Lower half of a toy quadcopter's body; it carries everything else. Datum: craft centre at floor level, nose +y; s runs along the four 45° arms. Sizes in mm.
- Upper half: seam z 21, rising to 25 over s 80–100; pod 28 across at s 104; 1.7 screws at s 43, bosses end z 21.5.
- Drive: 24.6 ring on z 18.5, s 104; 1.65 peg hole, s 89.5; 16.6 gear (s 107) and 9.3 sleeve (s 97.4) pass down.
- Pod cap: 26.6 across, joint z 14.5; two 1.7 screws, radius 10, ±128°, in 3.5 posts that end at z 17.6.
- Lens: 23.8 x 6.2, s 68, flange z 17.6.
- Board: z 16.7, 1.6 holes (±10.5, 15), (±10.5, -15.5); 1.4 screws.
- Pack: 42 x 25.5 x 8; plug 16 x 5.8.
- Door: 33.5 wide; 1.5 pin at y 24.9, z 3.35; barbs at y -26.7, z 3.2.
- Switch lever: 2 square, tail, z 19.85, travel 2.
- Leads: 0.7, paired; the battery's are 1.6 and reach the board at (13.6, -23.5), (13.6, -20.9).

Survives 1 m falls. 100,000 yearly.

So many seats and bosses in one thin piece, at this volume, mean injection moulding. ABS is tough enough for falls and stiff enough to hold the drives. The wall is 0.9 mm, with a tongue 0.8 mm high that enters the upper half.

Nearly everything opens up or down. Only the door pin's cross holes need side slides.

Each drive sits on a 0.9 mm ledge. Its 17.6 mm opening clears the gear by 0.5 mm all round, so the finished drive drops in from above. Under the ledge, two sockets locate the pod cap.

The battery pocket is 26.2 x 43 mm and 8.5 mm high over the closed door, with a walled channel beside it for the plug. Two catches stand 1.1 mm out from the rear wall, and the barbs overlap them by 0.8 mm. Ribs across the arms have slits 1.3 mm wide, which pinch a pair of 0.7 mm leads. Two of the board's posts have pegs and two take screws.

CAD program (CadQuery, mm):

```python
"""Lower shell."""

import math
import cadquery as cq

ARM = 107  # centre to rotor shaft
CORNERS = {"front left": 135, "front right": 45, "rear right": -45, "rear left": -135}
WALL, DRAFT, FINE_DRAFT = 0.9, 1, 0.6
POD_AT, POD_R = 104, 14
SEAM, POD_SEAM = 21, 25
WAIST = 21.2  # where two arms meet, along and across an arm
CLEAR = 1.9
WELL_D = 3.8
BOSS_D = 3.5
SMALL_PILOT, SMALL_CLEAR, SMALL_BOSS_D = 1.1, 1.6, 3.2
HALF_WIDTH = [(WAIST, WAIST), (24, 18.9), (30, 15.8), (36, 13.7), (48, 11), (60, 9.6), (72, 8.9), (82, 8.6), (88, 9.2), (94, 11.5), (99, 13.3), (POD_AT, POD_R)]
KEEL = [(0, 12.5), (30, 13.5), (56, 15.5), (POD_AT, 15.5)]
SEAM_LINE = [(0, SEAM), (80, SEAM), (100, POD_SEAM), (POD_AT, POD_SEAM)]  # it rises toward the pods
FULLNESS = 2.6  # 2 is an ellipse
FAN_END, SKIN_LEAN = 75, 0.02
STATIONS = [WAIST, 22.5, 24, 26, 28.5, 31.5, 35, 39, 44, 50, 56, 62, 68, 73, 77, 80, 83, 86, 89, 92, 95, 98, 100, 102, POD_AT]
LIP_T, LIP_H, LIP_PLAY = 0.5, 0.8, 0.1  # stepped seam
SLOT_SLANT = 12
NOSE_AT, NOSE_D, NOSE_H = 115.5, 8.4, 3.5
TOP_SCREW_AT = 89.5
BOSS_Z = 21.5  # where the shells' bosses meet
ARM_SCREW_AT = 43
RIB_T = 0.7
RING_R = 13.3
RING_Z = 14.5
TRIM_STATIONS, TRIM_PROUD, TRIM_H = (21.6, 23.5, 26, 29, 32), 0.9, 2  # raised strips under the seam, at the nose and at the tail
LEDGE_Z = 18.5  # seat of the motor holder
CAP_SCREW_R = 10
CAP_SCREW_ANGLE = 128
CAP_SOCKET_H, CAP_SOCKET_PLAY = 1.3, 0.15  # two sockets under the ledge take the cap's posts and clock it
TAIL_PEG_D, TAIL_PEG_H = 1.5, 2
LANE, SLIT_W, SLIT_Z, COMB_TOP = 4.6, 1.3, 18.8, 21.2  # each slit pinches a pair of leads
COMBS = [(36, LANE), (50, LANE), (68, 5.8)]  # slit ribs: along and across the arm
LOW_VENTS, LOW_VENT_OFFSET = (38.8, 41.6, 44.4, 47.2), 7
LENS_AT = 68
LENS_L = 24
LENS_W = 6.4
LENS_SEAT = 17.6
BELLY_W, BELLY_R, BELLY_FLOOR, BELLY_EDGE = 49, 13, 3.5, 6
BAY_W, BAY_L, BAY_R, BELLY_Z, ROOF_Z = 34, 54, 0.3, 1.5, 11  # the cell's pocket, and beside it a channel for its leads and plug
CELL, POCKET, CELL_Y = (25.5, 42, 8), (26.2, 43), 0.9  # protected 802540 lithium polymer pack at its largest, with board and tape
CELL_X = (POCKET[0] - BAY_W) / 2 + 0.1
CHANNEL_X, CHANNEL_Z = (CELL_X + POCKET[0] / 2 + WALL + BAY_W / 2) / 2, 4  # its middle, and the tip of its wall
CELL_STOPS, STOP_LEAD = [(-12, -1, 2.5), (7.2, -1, 2.5), (-14, 1, 5.8), (5, 1, 9.2)], 1.2  # ribs with a lead-in: x, which end, and the height of the tip
ROOF_GAP, KERB_Z = 25, 5.5  # the bay's middle is open to the board and to the belly
ROOF_WINDOW, ROOF_WINDOW_AT = (15, 8, 2), (-4.5, 21)
HINGE_Y = BAY_L / 2 - 2.1
KNUCKLE_R = 1.85
PIN_D = 1.5
PIN_L = BAY_W + 2 * WALL
LATCH_W = 11
LATCH_Y = -23.1
LATCH_R = 2.2
CATCH_H = 1.2
CATCH_OUT = 1.1
SCOOP_W = 5.2
SCOOP_Z = 6
HINGE_Z = BELLY_Z + KNUCKLE_R
PIN_SEAT = (BAY_W / 2 + WALL + 0.05, HINGE_Y, HINGE_Z)
MODULE = 0.3
PINION_TEETH = 10
GEAR_TEETH = 54
CENTRES = MODULE * (PINION_TEETH + GEAR_TEETH) / 2
MOTOR_D = 7
PIN_GRIP = 0.02
BOARD_REAR = -26
BOARD_T = 0.8
BOARD_Z = 16.7
BOARD_SCREWS, BOARD_PEGS = [(-10.5, 15), (10.5, -15.5)], [(10.5, 15), (-10.5, -15.5)]  # four posts; the pegs on two locate the board
PIGTAIL = [(CHANNEL_X, -23.5), (CHANNEL_X, -20.9)]  # where the battery socket's leads are soldered in, plus first
SWITCH = (8.6, 4.4, 4.7)
LEVER = 2
LEVER_TRAVEL = 2
BATTERY_WIRE = 1.6
BOARD_TOP = BOARD_Z + BOARD_T
LEVER_Z, LEVER_PLAY = BOARD_TOP + SWITCH[2] / 2, 0.4
ARMS = [cq.Location((0, 0, 0), (0, 0, 1), angle) for angle in CORNERS.values()]
CAP_SCREWS = [(CAP_SCREW_R * math.cos(math.radians(CAP_SCREW_ANGLE)), s * CAP_SCREW_R * math.sin(math.radians(CAP_SCREW_ANGLE))) for s in (1, -1)]
SHELL_SCREWS = [(arm * cq.Location((ARM_SCREW_AT, 0, 0))).toTuple()[0][:2] for arm in ARMS]


def along(table, s, first_slope=0.0):
    """A table's size at s, on a smooth curve that doesn't overshoot its rows."""
    rates = [(q[1] - p[1]) / (q[0] - p[0]) for p, q in zip(table, table[1:])]
    slopes = [first_slope, *(2 * p * q / (p + q) if p * q > 0 else 0 for p, q in zip(rates, rates[1:])), 0]
    k = min(max(sum(row[0] <= s for row in table) - 1, 0), len(rates) - 1)
    step = table[k + 1][0] - table[k][0]
    t = min((s - table[k][0]) / step, 1)
    return (1 - t) ** 2 * ((1 + 2 * t) * table[k][1] + t * step * slopes[k]) + t * t * ((3 - 2 * t) * table[k + 1][1] + (t - 1) * step * slopes[k + 1])


def rim(a, inset=0.0):
    """The plan outline at station a, moved in by inset, as x + iy."""
    half = lambda s: along(HALF_WIDTH, s, -1)
    slope = -1 if a == WAIST else 0 if a == POD_AT else (half(a + 0.01) - half(a - 0.01)) / 0.02
    return complex(a, half(a)) + inset * complex(slope, -1) / math.hypot(1, slope)


def skin_point(a, share, inset=0.0):
    """The skin below the seam, from the ridge (share 0) to the seam (1). The sections fan out from the body's centre and are square to the arm further out."""
    edge, seam = rim(a, inset), along(SEAM_LINE, abs(rim(a)))
    ridge = edge.real - rim(WAIST, inset).real * max((FAN_END - a) / (FAN_END - WAIST), 0) ** 3
    spot = ridge + (edge - ridge) * share
    rise = max(1 - (spot.real * spot.imag / (edge.real * edge.imag)) ** FULLNESS, 0) ** (1 / FULLNESS) * (share < 1)
    height = along(KEEL, abs(spot)) + inset
    spot = ridge + (edge - ridge) * share * (1 - SKIN_LEAN * rise)
    return cq.Vector(spot.real, spot.imag, seam + (height - seam) * rise)


def section(a, inset, steps):
    """Half an arm's section. steps: (inset, height over the seam) of the corners that close it."""
    fine = [skin_point(a, math.sin(k * math.pi / 240), inset) for k in range(121)]
    seam = fine[-1].z
    run = [0]
    for p, q in zip(fine, fine[1:]):
        run.append(run[-1] + (q - p).Length)
    points = [fine[0]]
    for k in range(1, 12):
        s = run[-1] * k / 12
        i = sum(r <= s for r in run) - 1
        points.append(fine[i] + (fine[i + 1] - fine[i]) * ((s - run[i]) / (run[i + 1] - run[i])))
    points.append(fine[-1])
    ways = [(q - p).normalized() * (run[-1] / 12) for p, q in (fine[:2], fine[-2:])]
    corners = [points[-1], *(cq.Vector(rim(a, i).real, rim(a, i).imag, seam + h) for i, h in steps)]
    corners += [cq.Vector(points[0].x, 0, corners[-1].z), points[0]]
    skin = cq.Edge.makeSpline(points, tangents=ways, parameters=list(range(13)), scale=False)
    return cq.Wire.assembleEdges([skin, *(cq.Edge.makeLine(p, q) for p, q in zip(corners, corners[1:]))])


def hull(inset, steps):
    """The four-armed body below the seam: half an arm is lofted and mirrored, its pod revolved, and both patterned."""
    sections = [section(a, inset, steps) for a in STATIONS]
    flank = [f for f in cq.Solid.makeLoft(sections).Faces() if f.geomType() != "PLANE" and abs(f.Center().y) > 0.01 and f.BoundingBox().xlen > ARM / 2]
    pod = cq.Solid.revolve(cq.Face.makeFromWires(sections[-1]), -180, cq.Vector(POD_AT, 0, 0), cq.Vector(POD_AT, 0, 1))
    arm = [*flank, *(f.mirror("XZ") for f in flank), *(f for f in pod.Faces() if f.BoundingBox().xlen > 1)]
    faces = [f.rotate(cq.Vector(0, 0, 0), cq.Vector(0, 0, 1), angle) for angle in CORNERS.values() for f in arm]
    return cq.Workplane(obj=cq.Solid.makeSolid(cq.Shell.makeShell(faces)).fix())


def past_seam(lift):
    """All that lies above the seam's surface, lifted a little."""
    (start, _), (end, _), reach = *SEAM_LINE[1:3], 2 * ARM
    low_z, high_z = SEAM + lift, POD_SEAM + lift
    return (
        cq.Workplane("XZ")
        .moveTo(0, low_z)
        .lineTo(start, low_z)
        .bezier([(start, low_z), ((2 * start + end) / 3, low_z), ((start + 2 * end) / 3, high_z), (end, high_z)])
        .lineTo(reach, high_z)
        .lineTo(reach, ARM)
        .lineTo(0, ARM)
        .close()
        .revolve(360, (0, 0, 0), (0, 1, 0))
        .rotate((0, 0, 0), (0, 0, 1), 10)
    )


def post(d, tip, root, at=(0, 0), draft=DRAFT):
    """A drafted boss or core pin, d across at its tip, which widens toward its root."""
    height = abs(root - tip)
    way = cq.Vector(0, 0, math.copysign(1, root - tip))
    return cq.Workplane(obj=cq.Solid.makeCone(d / 2, d / 2 + height * math.tan(math.radians(draft)), height, cq.Vector(*at, tip), way))


def bore(d, mouth, floor, at=(0, 0), lead=0.0):
    """A straight hole from its mouth to its floor, with a lead-in; with a negative lead, a peg with a chamfered tip."""
    way = math.copysign(1, floor - mouth)
    mouth_points = [(0, mouth), (d / 2 + lead, mouth), (d / 2, mouth + way * abs(lead))] if lead else [(0, mouth), (d / 2, mouth)]
    outline = [*mouth_points, (d / 2, floor), (0, floor)]
    return cq.Workplane("XZ").polyline(outline).close().revolve(360, (0, 0, 0), (0, 1, 0)).translate((*at, 0))


def pad(length, width, corner, tip, root, at=(0, 0), turn=0, draft=DRAFT):
    """A drafted rib, pocket or slot, length x width at its tip, which widens toward its root."""
    grow = abs(root - tip) * math.tan(math.radians(draft))
    if corner >= width / 2:
        outline = cq.Sketch().slot(length - width, width + 2 * grow)
    else:
        outline = cq.Sketch().rect(length + 2 * grow, width + 2 * grow)
        if corner:
            outline = outline.vertices().fillet(corner + grow)
    return (
        cq.Workplane(cq.Plane((0, 0, root), (1, 0, 0), (0, 0, math.copysign(1, tip - root))))
        .placeSketch(outline)
        .extrude(abs(root - tip), taper=draft)
        .rotate((0, 0, 0), (0, 0, 1), turn)
        .translate((*at, 0))
    )


def together(*features):
    """Several features on one workplane."""
    return cq.Workplane().newObject([shape for feature in features for shape in feature.vals()])


def on_each_arm(*features):
    return cq.Workplane().newObject([shape.moved(arm) for arm in ARMS for shape in together(*features).vals()])


def slits(a, lane, floor):
    """Two slits in a rib across an arm, which narrow toward their floor."""
    return together(*(pad(3, SLIT_W, 0, floor, POD_SEAM, (a, s * lane), 0, 2) for s in (1, -1)))


def nose():
    """The bumper at a pod's tip."""
    return post(NOSE_D, POD_SEAM - NOSE_H, POD_SEAM, (NOSE_AT, 0), 3).edges("<Z").fillet(NOSE_H - 1)


def lever_slot():
    """The switch lever's way through the shell."""
    return pad(LEVER + LEVER_TRAVEL + 2 * LEVER_PLAY, 8, 0, LEVER_Z - (LEVER / 2 + LEVER_PLAY), LEVER_Z + 4, (0, BOARD_REAR - 3))


def belly(inset=0.0):
    """The rounded tub under the body's middle."""
    tub = pad(BELLY_W - 2 * inset, BELLY_W - 2 * inset, BELLY_R - inset, BELLY_FLOOR + inset, BOARD_TOP + inset)
    return tub.faces("<Z").edges().fillet(BELLY_EDGE - inset)


def waist_trim():
    """The two raised strips at the nose's waist, and the two at the tail's."""
    outer, inner = ([(rim(a, inset).real, rim(a, inset).imag) for a in TRIM_STATIONS] for inset in (-TRIM_PROUD, WALL - 0.2))
    right = (
        cq.Workplane("XY", origin=(0, 0, SEAM - TRIM_H))
        .spline(outer)
        .lineTo(*inner[-1])
        .spline(inner[::-1])
        .close()
        .extrude(TRIM_H - 0.05)
    )
    return cq.Workplane().newObject([strip.val().moved(arm) for strip, arms in ((right, ARMS[1::2]), (right.mirror("XZ"), ARMS[::2])) for arm in arms])


def cell_stop(x, end, tip):
    """A rib at one end of the cell's pocket."""
    stop = pad(RIB_T, 10, 0, tip, ROOF_Z + WALL, (x, CELL_Y + end * (POCKET[1] / 2 + 5.1)), 0, FINE_DRAFT)
    return stop.faces("<Z").edges("|X").chamfer(min(STOP_LEAD, (ROOF_Z - tip) / 4))


def roof_gap():
    return pad(BAY_W + 2 * WALL + 1, ROOF_GAP, 0, KERB_Z, BOARD_Z - 2, draft=3)


def catches(tip, root):
    """The door's two catches on the bay's rear wall, to both sides of the notch."""
    inner, outer = SCOOP_W / 2 + 0.4, LATCH_W / 2 + 0.2
    return together(*(pad(outer - inner, 2 * CATCH_OUT, 0, tip, root, (s * (inner + outer) / 2, -BAY_L / 2), 0, 0) for s in (1, -1)))


def cap_web(width, tip, root, x, y):
    """It joins a cap screw's boss to the pod's wall."""
    return pad(3, width, 0, tip, root, (x * 1.2, y * 1.2), math.degrees(math.atan2(y, x)), FINE_DRAFT)


low, ring_d, roof_top = KEEL[0][1] - 3, 2 * RING_R, ROOF_Z + WALL
pod, rear, cap_posts = (POD_AT, 0), -BAY_L / 2, [(POD_AT + x, y) for x, y in CAP_SCREWS]

room = (
    hull(WALL, ((WALL, 2),))
    .union(
        belly(WALL)
        .cut(pad(BAY_W + 2 * WALL - 0.2, 2 * BAY_L, 0, roof_top, 0, draft=FINE_DRAFT))
        .union(pad(BAY_W, BAY_L, BAY_R, roof_top, LEDGE_Z + 0.5, draft=FINE_DRAFT))
    )
    .union(on_each_arm(post(ring_d - 2 * WALL, LEDGE_Z - 0.5, POD_SEAM - 2, pod)))
)
# seats for the drives and lenses, slit ribs for the leads, screw wells and board posts
combs = [
    pad(RIB_T, 3 * POD_R, 0, COMB_TOP, low, (a, 0), 0, FINE_DRAFT)
    .cut(slits(a, lane, SLIT_Z))
    .cut(pad(3, 2 * (lane - WALL) - SLIT_W, 0, LENS_SEAT - 0.1, POD_SEAM, (a, 0)))
    for a, lane in COMBS
]
drive_seat = (
    post(ring_d - 0.3, LEDGE_Z, low, pod)
    .union(post(BOSS_D, LEDGE_Z, low, (TOP_SCREW_AT, 0)))
    .union(post(TAIL_PEG_D, LEDGE_Z + TAIL_PEG_H, LEDGE_Z, (TOP_SCREW_AT, 0)))
)
room = room.cut(on_each_arm(drive_seat, pad(LENS_L + 2 * WALL, LENS_W + 2 * WALL, LENS_W, LENS_SEAT, low, (LENS_AT, 0)), *combs))
room = room.cut(together(
    *(post(WELL_D + 2 * WALL, BOSS_Z, low, at) for at in SHELL_SCREWS),
    *(post(SMALL_BOSS_D, BOARD_Z, ROOF_Z, at) for at in BOARD_SCREWS),
    *(post(SMALL_BOSS_D - 0.8, BOARD_Z, ROOF_Z, at).union(bore(SMALL_CLEAR - 0.1, BOARD_TOP + 0.8, BOARD_Z, at, -0.3)) for at in BOARD_PEGS),
))

# battery bay with end stops, the channel's wall and the door's catches
channel_wall = together(*(
    pad(RIB_T, end - ROOF_GAP / 2 - 0.5, 0, CHANNEL_Z, roof_top, (CELL_X + (POCKET[0] + WALL) / 2, s * (end + ROOF_GAP / 2 + 0.5) / 2), 0, FINE_DRAFT)
    for s, end in ((1, CELL[1] / 2), (-1, BAY_L / 2 + 1))
))
bay = (
    pad(BAY_W - 0.2, BAY_L - 0.2, BAY_R, ROOF_Z, BELLY_Z - 1, draft=FINE_DRAFT)
    .cut(together(*(cell_stop(*stop) for stop in CELL_STOPS)))
    .cut(channel_wall)
    .cut(catches(BELLY_Z + CATCH_H, 0))
    .union(pad(SCOOP_W, 4, 0, SCOOP_Z, 0, (0, rear)))
)

shell = (
    hull(0, ((LIP_T, 0), (LIP_T, 3)))
    .union(together(
        belly().union(pad(BAY_W + 2 * WALL, BAY_L + 2 * WALL, BAY_R + WALL, BELLY_Z, LEDGE_Z - 0.5, draft=FINE_DRAFT)),
        on_each_arm(post(ring_d, RING_Z, POD_SEAM - 2.5, pod), nose()),
        waist_trim(),
    ))
    .cut(together(room, bay))
    .cut(past_seam(LIP_H))
)

socket_z = LEDGE_Z - WALL - CAP_SOCKET_H
sockets = [
    post(BOSS_D + 2 * WALL, socket_z, LEDGE_Z, at)
    .union(cap_web(BOSS_D, socket_z, LEDGE_Z, *place).translate((*pod, 0)))
    .cut(bore(BOSS_D + CAP_SOCKET_PLAY, socket_z, LEDGE_Z, at, 0.4))
    for at, place in zip(cap_posts, CAP_SCREWS)
]
gear_way = (
    post(ring_d - 2 * WALL - 0.1, LEDGE_Z - WALL, RING_Z - 1, pod)
    .union(post(ring_d - 2 * (LIP_T - LIP_PLAY), RING_Z + LIP_H + 0.1, RING_Z - 1, pod))
    .cut(together(*sockets))
    .union(together(
        bore(MODULE * GEAR_TEETH + 1.4, RING_Z, SEAM, (ARM, 0)),
        bore(MOTOR_D + 3, RING_Z, SEAM, (ARM - CENTRES, 0)),
        *(bore(CLEAR, RING_Z, SEAM - 1, at) for at in cap_posts),
    ))
)
shell = shell.cut(on_each_arm(
    gear_way,
    pad(LENS_L, LENS_W, LENS_W, low, SEAM, (LENS_AT, 0), 0, 0),
    *(pad(3.6, 1.4, 1.4, low, SEAM - 1.5, (a, s * LOW_VENT_OFFSET), s * (90 - SLOT_SLANT), 0) for a in LOW_VENTS for s in (1, -1)),
))
shell = shell.cut(together(
    *(post(WELL_D, BOSS_Z - 1, low, at).union(bore(CLEAR, low, POD_SEAM, at)) for at in SHELL_SCREWS),
    *(bore(SMALL_PILOT, BOARD_Z, roof_top + 0.2, at, 0.3) for at in BOARD_SCREWS),
))
shell = shell.cut(  # over the latch and its catches
    cq.Workplane("XY", origin=(0, rear + 0.1, ROOF_Z - 0.2))
    .box(LATCH_W + 1.4, LATCH_Y + LATCH_R + 0.6 - rear, WALL + 1, centered=(True, False, False))
)
pigtail_end = PIGTAIL[0][1] - BATTERY_WIRE / 2  # a slit grips the socket's leads under the board
shell = shell.cut(together(
    lever_slot(),
    roof_gap(),
    pad(*ROOF_WINDOW, ROOF_Z - 0.2, roof_top + 1, ROOF_WINDOW_AT, draft=0),
    pad(-pigtail_end, BATTERY_WIRE - 0.05, BATTERY_WIRE, ROOF_Z - 0.2, roof_top + 1, (CHANNEL_X, pigtail_end / 2), 90, 0),
))
shell = shell.cut(bore(PIN_D - PIN_GRIP, 0, -PIN_L - 1, lead=0.25).rotate((0, 0, 0), (0, 1, 0), 90).translate(PIN_SEAT))

result = shell
```
